Design the cap that closes a strain wave reducer on its input side and carries the input shaft. The reducer's face is zero, outwards positive.

- **Reducer:** 120 mm across, with a pilot bore of 86 mm, 2 deep, and twelve M5 holes on a 108 circle whose screws also hold the reducer to its casting. An O-ring lies in its face at 92 to 96 mm diameter. The wave generator turns at -3 mm.
- **Shaft:** 15 mm, up to 5,000 rpm. It runs in a 6902 bearing (28 × 7), whose inner ring sits against a shoulder at -1 mm and whose outer ring is bonded into the cap with retaining compound, and in a 15 × 24 × 5 lip seal. Its inner end runs in a 6900 bearing in the reducer, with its middle at -45 mm.
- **Pulley:** starts at 9.5 mm, with a recess 40 mm across and 5 deep. The belt's near edge is at 10.2 mm and passes over the screws.

The belt pulls with about 160 N. The grease must stay in. 600 a year.

Everything here is round, and bearing and seal must run true to one another. I turn the cap from aluminium 6061 and bore both seats in one chucking. The belt's middle is at 16.2 mm, outside both bearings, so its 160 N load this seat with 160 × 61.2 / 47.5 = 206 N. That is about 1 N/mm² on 28 × 7 mm, and needs no steel.

A spigot of 85.96 mm centres the cap in the reducer's pilot bore. At 2 mm long it would be just as deep as that bore, and could touch the floor before the rim closes on the O-ring. So it is 1.7 mm long, which leaves 0.3 mm at the floor. The 28 mm bearing seat ends at a shoulder at 6 mm, which matches the shaft's shoulder. The seal sits behind it, up to 12 mm, and an 18 mm hole lets the shaft out.

The belt decides the outside. M5 heads are 5 mm high, so the rim under them is only 3 mm thick: they end at 8 mm, about 2 mm under the belt. Inside the heads the cap's outer face is at 6 mm, just where the bearing ends. The seal needs more length than that, so I put it in a hub 36 mm across and 13.5 high. This goes 4 mm into the pulley's recess, with 1 mm left at its floor.

The model, in FreeCAD:

```python
"""J2 input cap, with its circle of screw holes."""

import math
import FreeCAD as App
import Part
from FreeCAD import Vector


def polar(radius, angle):
    return radius * math.cos(math.radians(angle)), radius * math.sin(math.radians(angle))


def ring(pcd, count, start=0):
    return [polar(pcd / 2, start + 360 * k / count) for k in range(count)]


LEAD_IN = 0.5
SLIP = 0.04
CLEARANCE = {3: 3.4, 4: 4.5, 5: 5.5, 6: 6.6, 8: 9, 10: 11}
CAP_HEAD = {3: (5.5, 2.5), 4: (7, 3), 5: (8.5, 4), 6: (10, 5), 8: (13, 6), 10: (16, 8)}  # ISO 4762: head, key
J2_CUP_OD, J2_CUP_FLANGE, J2_CUP_PILOT = 120, 10, 86  # high-torque size 32 with the long cup
J2_CUP_OUTER = (108, 12, 5, 15)  # pitch circle, count, screw, start angle
BEARING = {"6902": (15, 28, 7)}
CAP_SEAL = (15, 24, 5)
CAP_RIM = 3
CAP_HUB = 13.5
CAP_SPIGOT = 1.7  # shorter than the pilot bore is deep, so that the rim closes on the O-ring


def stepped(outside, inside, lead=LEAD_IN):
    """The profile of a turned piece from lengths (diameter, from, to) of its outside and its bore, with a lead-in on every edge."""
    points = [Vector(d / 2, 0, z) for d, *ends in outside for z in ends]
    points += [Vector(d / 2, 0, z) for d, *ends in inside for z in ends][::-1]
    profile = []
    for a, b, c in zip(points[-1:] + points[:-1], points, points[1:] + points[:1]):
        back, ahead = (a - b).normalize(), (c - b).normalize()
        edge = ahead.cross(back).y < 0
        profile += [b + back * lead, b + ahead * lead] if edge else [b]
    return profile


def cap_profile():
    body = J2_CUP_OUTER[0] - CAP_HEAD[J2_CUP_OUTER[2]][0] - 3
    _, outside, width = BEARING["6902"]
    seat_d = outside + 0.02
    return stepped([(J2_CUP_PILOT - SLIP, -CAP_SPIGOT, 0), (J2_CUP_OD, 0, CAP_RIM), (body, CAP_RIM, 6), (36, 6, CAP_HUB)],
                   [(seat_d, -CAP_SPIGOT, width - 1), (CAP_SEAL[1], width - 1, 12), (18, 12, CAP_HUB)])


def make_turned(profile):
    face = Part.Face(Part.makePolygon(profile + profile[:1]))
    return face.revolve(Vector(0, 0, 0), Vector(0, 0, 1), 360)


pcd, count, screw, start = J2_CUP_OUTER
grip = J2_CUP_FLANGE + CAP_RIM

piece = make_turned(cap_profile())

# Clearance holes for a pattern of screws
holes = [Part.makeCylinder(CLEARANCE[screw] / 2, grip, Vector(x, y, CAP_RIM - grip)) for x, y in ring(pcd, count, start)]

result = piece.cut(holes)
Part.show(result)
```
